Two of these close round a drone's arm tube, one above and one below, and hold it between the frame's plates. Taking the tube's axis as datum, the tube is 35 mm across with a 1.5 mm wall, and the plate's inner face lies 22 mm away. Tube wall and 2 mm plate each have a 5.1 mm hole on the clamp's centreline, for setting the arm's roll. M4 bolts pass through plate and both halves 23 mm to either side. In a hard landing the outer clamp takes about 2.7 kN square to the plates, and each half passes about 1.2 kN along the arm into its plate. The hinge begins 7.5 mm outward of the clamp's centre. The clamps sit in damp air inside the body. A year's build takes 16,000.

At 16,000 a year a die-cast A380 half pays for its die, and all its features can point along one draw. It is parted at the split face, with 1.5° of draft.

The half is 12 mm wide at the split, which clears the hinge. A 2.5 mm wall wraps the tube, a thin web stiffens it, and two bosses bring the bolt load straight down from the plate. Each half stops 0.3 mm short of the tube's axis, so the bolts grip the tube before the halves meet.

Two cast 5 mm pegs, one into the tube and one into the plate, set the roll without a jig. They also carry the force along the arm: 1.2 kN over 19.6 mm² is 61 MPa in shear, even with no help from friction. Their ends are chamfered to find the holes.

The model, in build123d:

```python
"""Root clamp. Half of a clamp; the arm runs along x. The pegs set the arm's roll and carry its bending into the plates as shear."""

import math
from build123d import *

def tan(degrees):
    return math.tan(math.radians(degrees))


CLEAR = {3: 3.4, 4: 4.5, 5: 5.5}
DRAFT, BLEND = 1.5, 1
PLATE_T, CLAMP_H = 2, 22
CLAMP_Y = 23
CLAMP_W = 12
CLAMP_GAP = 0.3
PEG_D = 5
TUBE_D, TUBE_WALL = 35, 1.5


def outline(points, plane=Plane.XY):
    """A polygon; a third number rounds that corner."""
    with BuildSketch(plane) as sketch:
        turn = sum(a[0] * b[1] - a[1] * b[0] for a, b in zip(points, [*points[1:], points[0]]))
        Polygon(*[p[:2] for p in (points if turn > 0 else points[::-1])], align=None)
        for corner in (p for p in points if len(p) > 2):
            fillet(sketch.vertices().sort_by_distance((*corner[:2], 0))[0], corner[2])
    return sketch.sketch


def half_section(*points):
    """(radius, height) points of a round piece."""
    return outline(points, Plane.XZ)


def rod(d, start, end, mode=Mode.ADD, d_end=None):
    """A cylinder or cone from point to point."""
    start, end = Vector(start), Vector(end)
    plane, length = Plane(start, z_dir=end - start), (end - start).length
    add(Solid.make_cone(d / 2, d_end / 2, length, plane) if d_end else Solid.make_cylinder(d / 2, length, plane), mode=mode)


def bore(d, start, end):
    rod(d, start, end, Mode.SUBTRACT)


def posts(places, d, z0, z1, draft=0, mode=Mode.ADD):
    """Upright bosses, d across at z0, that widen toward z1 by the draft."""
    for x, y in places:
        rod(d, (x, y, z0), (x, y, z1), mode, draft and d + 2 * abs(z1 - z0) * tan(draft))


def holes(places, d, z0, z1, draft=0):
    posts(places, d, z0, z1, draft, Mode.SUBTRACT)


def creases(shape, inside=False):
    """The edges at which two faces meet at an angle, or only the inside corners among them."""
    normals = {}
    for face in shape.faces():
        for edge in face.edges():
            normals.setdefault(edge, []).append(face.normal_at(edge @ 0.5))
    turns = {edge: both[0] - both[-1] for edge, both in normals.items() if both[0].get_angle(both[-1]) > (25 if inside else 3)}
    return [edge for edge, turn in turns.items() if not inside or shape.solid().is_inside(edge @ 0.5 + turn.normalized() * 0.05)]


CENTRE = [(0, 0)]

lean = CLAMP_H * tan(DRAFT)
with BuildPart() as part:
    rod(TUBE_D + 5, (-CLAMP_W, 0, 0), (CLAMP_W, 0, 0))
    extrude(outline([(-CLAMP_W / 2, CLAMP_GAP), (CLAMP_W / 2, CLAMP_GAP), (CLAMP_W / 2 - lean, CLAMP_H), (lean - CLAMP_W / 2, CLAMP_H)], Plane.XZ.offset(-TUBE_D)), 2 * TUBE_D, mode=Mode.INTERSECT)
    extrude(outline([(-1.2 - lean, CLAMP_GAP), (1.2 + lean, CLAMP_GAP), (1.2, CLAMP_H), (-1.2, CLAMP_H)], Plane.XZ), CLAMP_Y, both=True)
    posts([(0, -CLAMP_Y), (0, CLAMP_Y)], 8.4, CLAMP_H, CLAMP_GAP, DRAFT)
    holes([(0, -CLAMP_Y), (0, CLAMP_Y)], CLEAR[4], CLAMP_H, 0, DRAFT)
    posts(CENTRE, PEG_D + 2, CLAMP_H, TUBE_D / 2, DRAFT)
    bore(TUBE_D, (-CLAMP_W, 0, 0), (CLAMP_W, 0, 0))
    fillet(creases(part.part, inside=True), BLEND)
    for root, tip in ((CLAMP_H, CLAMP_H + PLATE_T), (TUBE_D / 2 + 0.1, TUBE_D / 2 - TUBE_WALL - 0.1)):
        r, lead = PEG_D / 2 - abs(tip - root) * tan(DRAFT), math.copysign(0.3, tip - root)
        revolve(half_section((0, root), (PEG_D / 2, root), (r, tip - lead), (r - 0.3, tip), (0, tip)), Axis.Z)

result = part.part
```
